- Sits between rim and cover at each short end of an outdoor oil tank, and limits how far the cover's bolts squeeze the gasket.
- Datum: the tank's inner end face, measured outward. The flat steel rim runs from 0 to 35 mm.
- Gasket: nitrile, 8 thick, lying from 3 to 13. It must end a quarter thinner, with room to spread.
- Bolts: four M8 at 78 pitch, centred on the tank, 24 out. Each pulls about 15 kN. The rim's holes under them are 10.5.
- The bars along the tank's long sides have their inner edges 304 apart, and the corners should close.
- Rain and sun must not reach the gasket.
- 1,000 a year.

The thickness follows from the gasket: a quarter off 8 mm leaves 6, so the bar is 6 thick and the bolts clamp solid steel.

It is sawn from 16 × 6 flat bar in S235, which welds to the rim. Centred on the bolt line, it covers 16 to 32 mm and stays on the rim. The gasket keeps its volume, so its 10 mm width grows to 13.3, or 1.7 a side. The 3 mm gap takes that.

At 304 long the bar butts against both long bars and leaves no open corner for rain.

Four 9 mm holes pass the M8 bolts. Under a bolt, a 16 mm circle less the rim's 10.5 mm hole leaves 115 mm², so 15 kN presses at 131 MPa, well below the steel's 235.

CAD program (CadQuery, mm):

```python
"""Short stop. x runs along the bar from its middle; y = 0 is the bolt line, 24 out from the tank's inner end face; z = 0 lies on the rim."""

import cadquery as cq

CLEARANCE = {5: 5.5, 6: 6.6, 8: 9, 10: 11, 12: 13.5}
TANK_W = 280
RIM_T = 4
INNER_W = TANK_W - 2 * RIM_T
BOLT_PITCH = 78
BOLT_OFFSET = 24
BOLTS_SHORT = 4
STOP_W, STOP_T = 16, 6  # flat bars that limit the gasket's squeeze to a quarter
SHORT_STOP_L = INNER_W + 2 * BOLT_OFFSET - STOP_W
length = SHORT_STOP_L
bolts = BOLTS_SHORT

result = (
    cq.Workplane("XY")
    .box(length, STOP_W, STOP_T, centered=(True, True, False))
    .faces(">Z")
    .workplane(origin=(0, 0, STOP_T))
    .rarray(BOLT_PITCH, 1, bolts, 1)
    .hole(CLEARANCE[8])
)
```
